- Joins a ball nut to the table of a linear slide, and stops the table at both ends.
- Datum: screw axis and the nut's flange seat, z = 0; +z points to the fixed support.
- Nut: body 22 mm, 27 long on the +z side; flange 42 mm with flats 30 apart at top and bottom, 8 thick, four M4 holes at 45° on a 32 mm circle. Screw heads reach z = -12.
- Table: underside 15.5 above the axis, middle at z = 19. Four M5 screws, 24 along by 35 across, entering 7.5; two dowels, 35 apart, at the middle.
- Room: base 17 below the axis, guide blocks 23 to each side.
- Stops: contact 32 either side of the table's middle. Both supports are 52 wide to 8 above the axis, then 25 wide to 15.
- The floating support, at -z, is 14 long, its two central screws preloaded to 2,000 N each.
- Thrust 470 N, 1,690 N in a stall. The stops are rigid and met at a crawl only: the user's limit switches brake the table before it reaches them. 2,000 a year.

The short floating support decides the shape. Hit at axis height, 17 mm up, it would pull 1,690 x 17 / 14 = 2,050 N at each screw, above the preload. Two toes low on the housing reach it 4.8 mm above its seat, and the pull drops to 580 N. They run 13 mm past the flange seat, 1 mm beyond the screw heads, and are hollowed to a 43 mm circle to clear the flange. Together they have 56 mm² of section, so a stall gives 30 MPa.

Toward the fixed support, a 24 mm wide nose runs above the screw to z = 51 and meets the support's upper part.

The body is 44 x 30.5 x 36 mm, 1 mm clear of each block and 2 mm above the base. A 22 H7 bore, 28 deep, centres the nut.

It is milled from 6061-T6 bar. Bore, flange seat and top face are cut in one set-up, because they hold the screw parallel to the table. Then it is tumbled and black anodised.

CAD program (build123d, mm):

```python
"""Nut housing. The flange of the ball nut bears on z = 0. The nose is the stop against the fixed support; the two toes
are the stop against the short floating one, which they meet at its foot so as not to tip it."""

from math import cos, radians, sin
from build123d import *

EDGE = 0.5
BASE_H = 20
BLOCK_H = 28
AXIS_H = 17
AXIS_Z = BASE_H + AXIS_H
NUT_D = 22
FLANGE_PCD = 32
STOP_X = 32  # from the middle of the table to the toes and to the nose of the nut housing, which meet the supports before the blocks do
HOUSING_SCREWS = [(x, y) for x in (-12, 12) for y in (-17.5, 17.5)]
SPACER_T = 4.5
TABLE_Z = BASE_H + BLOCK_H + SPACER_T
HOUSING_L, HOUSING_W, HOUSING_UNDER = 36, 44, 15
HOUSING_BORE, PILOT_BORE_L = 21.5, 28  # the through bore, and the length over which it is opened to NUT_D, H7, for the body of the nut
NOSE_W, NOSE_UNDER, NOSE_TOP = 24, 8, 15
TOE_L, TOE_H, TOE_ROOM_D = 13, 7, 43  # beside the flange, and 1 longer than the heads of its screws stand
FLANGE_SCREW_D = 4
HOUSING_AHEAD = STOP_X - TOE_L  # from the flange seat to the middle of the table
HOUSING_TOP = TABLE_Z - AXIS_Z
HOUSING_TAP_DEPTH, FLANGE_TAP_DEPTH = 9, 9.5
DOWEL_D = 4
DOWEL_L = 10
DOWEL_OUT = 4
DOWEL_SEAT = 3.98
DOWEL_YS = (-17.5, 17.5)
UP = (Align.CENTER, Align.CENTER, Align.MIN)


def polar(r, angle):
    return r * cos(radians(angle)), r * sin(radians(angle))


def from_above(height):
    """The plane of a top face of a piece that is built along Z with Y up; its y runs along -Z."""
    return Plane((0, height, 0), x_dir=(1, 0, 0), z_dir=(0, 1, 0))


def rims(part, d, *heights):
    """The circular edges of diameter d at the given Z."""
    return [e for e in part.edges().filter_by(GeomType.CIRCLE) if abs(2 * e.radius - d) < 1e-4 and any(abs(e.arc_center.Z - z) < 1e-4 for z in heights)]


FLANGE_SCREWS = [polar(FLANGE_PCD / 2, 45 + 90 * i) for i in range(4)]

with BuildPart() as housing:
    with BuildSketch() as outline:
        with Locations((0, (HOUSING_TOP - HOUSING_UNDER) / 2)):
            RectangleRounded(HOUSING_W, HOUSING_TOP + HOUSING_UNDER, EDGE)
    extrude(amount=HOUSING_L)
    with BuildSketch():
        add(outline.sketch)
        with Locations((0, TOE_H - HOUSING_UNDER)):
            Rectangle(2 * HOUSING_W, HOUSING_W, align=(Align.CENTER, Align.MIN), mode=Mode.SUBTRACT)
        Circle(TOE_ROOM_D / 2, mode=Mode.SUBTRACT)
    extrude(amount=-TOE_L)
    with BuildSketch():
        with Locations((0, NOSE_UNDER)):
            Rectangle(NOSE_W, NOSE_TOP - NOSE_UNDER, align=(Align.CENTER, Align.MIN))
    extrude(amount=HOUSING_AHEAD + STOP_X)
    with Locations(-Plane.XY):
        CounterBoreHole(HOUSING_BORE / 2, NUT_D / 2, PILOT_BORE_L)
    chamfer(rims(housing.part, NUT_D, 0), EDGE)
    with Locations(*FLANGE_SCREWS):
        Cylinder(FLANGE_SCREW_D / 2, FLANGE_TAP_DEPTH, align=UP, mode=Mode.SUBTRACT)  # M4
    with Locations(from_above(HOUSING_TOP)):
        with Locations(*[(across, along - HOUSING_AHEAD) for along, across in HOUSING_SCREWS]):
            Hole(5 / 2, HOUSING_TAP_DEPTH)  # M5
        with Locations(*[(across, -HOUSING_AHEAD) for across in DOWEL_YS]):
            CounterSinkHole(DOWEL_SEAT / 2, DOWEL_D / 2 + EDGE, DOWEL_L - DOWEL_OUT, 90)

result = housing.part
```
